Background: a belt turns this shaft, and the shaft turns the wheel of a small rotary table. Positions run along its axis from the middle of the mesh, left negative.

- Wheel: 30 teeth, module 0.8, 8 degree right-hand helix, pitch diameter 24.2 mm, profile shift -0.25, teeth cut 0.1 mm thin for backlash, hardened stainless. Centre distance 14.8 mm; one turn moves one tooth.
- Bearings with 5 mm bore: -19 to -14, which must pass over the left end, and 14 to 18, which takes thrust both ways.
- Belt pulley at -37.4 to -33.6: 5 mm bore with a flat 2 mm from the axis. The belt pulls it toward the wheel's side with 12 N. A thin M5 nut outside it clamps pulley, spacer and left bearing.
- A sleeve with a 4 mm bore, 6.8 deep, is pressed on from the right against the bearing at 18.
- The setter turns the shaft with a screwdriver through a 6 mm hole in a plate whose outer face is at -42.
- 1,400 rpm, 0.023 N m; 165 N of thrust at rest. Greased for life; 1,500 a year.

A pitch diameter of 5.76 mm fits the centre distance and, with a 2.54 mm lead, gives the 8 degree angle. That leaves a 3.76 mm root, so thread and shaft are one piece of 420 stainless, turned, hardened on the thread and ground on the journals.

The hardest case is 165 N of thrust at rest, with 165 x tan 20° = 60 N pushing the worm away from the wheel. The belt's 12 N, 19 mm outside the middle of the left bearing, bend the shaft the same way, and about half of that moment reaches the mesh. Over 32.5 mm between bearings the root sees (60 x 32.5 / 4 + 165 x 2.9 / 2 + 12 x 19 / 2) / 5.2 + 165 / 11.1 = about 175 MPa, which hardened 420 stands.

The thread is 14 mm long and runs out into 3.7 mm necks, just below the root. Shoulders of 6.6 mm meet both inner rings. The M5 thread is cut to 4.96 mm, so the left bearing slides over it. A 1.5 mm slot in that end takes the screwdriver. The flanks are polished and hard-chromed against galling.

The part in build123d (millimetres):

```python
"""Worm. Its own z = 0 is the middle of the mesh. The left end has the pulley's flat, an M5 thread and the override slot."""

from math import cos, pi, radians, tan
from build123d import *

LEAD_IN = 0.3
EDGE = 0.5
LEFT = -40
WORM_Y = 14.8
PLATE_T = 2
WORM_BEARING = (5, 11, 5, 6.9, 7.2)  # on the left: it floats in its seat
THRUST_BEARING = (5, 13, 4, 7.6, 7.9)  # on the right: both rings are clamped; 215 N of thrust at most, or 2.6 N m on the table
WORM_BEARING_X = 14
LEFT_JOURNAL_D, RIGHT_JOURNAL_D = WORM_BEARING[0] - 0.005, THRUST_BEARING[0] + 0.005  # g5, clamped by the pulley nut, and k5
THRUST_BEARING_END = WORM_BEARING_X + THRUST_BEARING[2]
MODULE, WHEEL_TEETH, HELIX, SHIFT, PRESSURE_ANGLE = 0.8, 30, 8, -0.25, 20
WHEEL_PITCH_D = MODULE * WHEEL_TEETH / cos(radians(HELIX))
WORM_PITCH_D = 2 * WORM_Y - WHEEL_PITCH_D - 2 * SHIFT * MODULE
WORM_OD, WORM_ROOT_D = WORM_PITCH_D + 2 * MODULE, WORM_PITCH_D - 2.5 * MODULE
WORM_LEAD = pi * WHEEL_PITCH_D / WHEEL_TEETH
WORM_GAP = WORM_LEAD / 2 - 2.5 * MODULE * tan(radians(PRESSURE_ANGLE))  # width of the groove's floor
WORM_HALF, RUN_OUT_D, RUN_OUT_END, WORM_NECK_D = 7, 3.7, 11.5, 6.6
WORM_FLAT = 2
WORM_FLAT_END = -33.3
JOURNAL_START = -36.6
WORM_THREAD_D = 4.96  # M5 6g: the left bearing passes over it freely
STUB_D, STUB_START, STUB_END, PRESS = 4, THRUST_BEARING_END - 0.3, 24, 0.02
STEM_D, SLOT_W, SLOT_DEPTH = 5, 1.5, 1.5
WORM_START = LEFT - PLATE_T / 2


def turned(profile):
    """A solid of revolution about z from corners (diameter, z)."""
    with BuildPart() as solid:
        with BuildSketch(Plane.XZ):
            Polygon(*[(d / 2, z) for d, z in profile], align=None)
        revolve(axis=Axis.Z)
    return solid.part


def worm_profile(stock=0):
    """The worm's turned outside from left to right, with stock on the journals and the stub."""
    left, right, stub = (d + 2 * stock for d in (LEFT_JOURNAL_D, RIGHT_JOURNAL_D, STUB_D + PRESS))
    rise, step = (WORM_OD - RUN_OUT_D) / 2, (WORM_NECK_D - RUN_OUT_D) / 2
    half = [(WORM_OD, WORM_HALF - rise), (RUN_OUT_D, WORM_HALF), (RUN_OUT_D, RUN_OUT_END), (WORM_NECK_D, RUN_OUT_END + step), (WORM_NECK_D, WORM_BEARING_X)]
    return [(WORM_THREAD_D - 2 * EDGE, WORM_START), (WORM_THREAD_D, WORM_START + EDGE), (WORM_THREAD_D, JOURNAL_START),
            (left, JOURNAL_START + stock + LEAD_IN), (left, -WORM_BEARING_X), *[(d, -z) for d, z in reversed(half)], *half,
            (right, WORM_BEARING_X), (right, STUB_START - 0.2), (right - 0.4, STUB_START), (stub, STUB_START),
            (stub, STUB_END - LEAD_IN), (stub - 2 * LEAD_IN, STUB_END)]


shaft = turned([(0, WORM_START), *worm_profile(), (0, STUB_END)])
depth = (WORM_OD - WORM_ROOT_D) / 2 + 0.1
floor, mouth = WORM_GAP / 2, WORM_GAP / 2 + depth * tan(radians(PRESSURE_ANGLE))
root, turns = WORM_ROOT_D / 2, int(WORM_HALF / WORM_LEAD) + 1
with BuildPart() as groove:
    with BuildLine() as path:
        Helix(WORM_LEAD, WORM_LEAD, WORM_PITCH_D / 2)
    with BuildSketch(Plane.XZ):
        Polygon((root, -floor), (root + depth, -mouth), (root + depth, mouth), (root, floor), align=None)
    sweep(path=path.wire(), is_frenet=True)
with BuildPart() as worm:
    with Locations(Rot(0, 0, 90)):
        add(shaft)
    for turn in range(-turns, turns):
        with Locations((0, 0, turn * WORM_LEAD)):
            add(groove.part, mode=Mode.SUBTRACT)
    with Locations((WORM_FLAT, 0, WORM_START)):
        Box(STEM_D, STEM_D, WORM_FLAT_END - WORM_START, align=(Align.MIN, Align.CENTER, Align.MIN), mode=Mode.SUBTRACT)
    with Locations((0, 0, WORM_START)):
        Box(SLOT_W, 2 * STEM_D, 2 * SLOT_DEPTH, mode=Mode.SUBTRACT)

result = worm.part
```
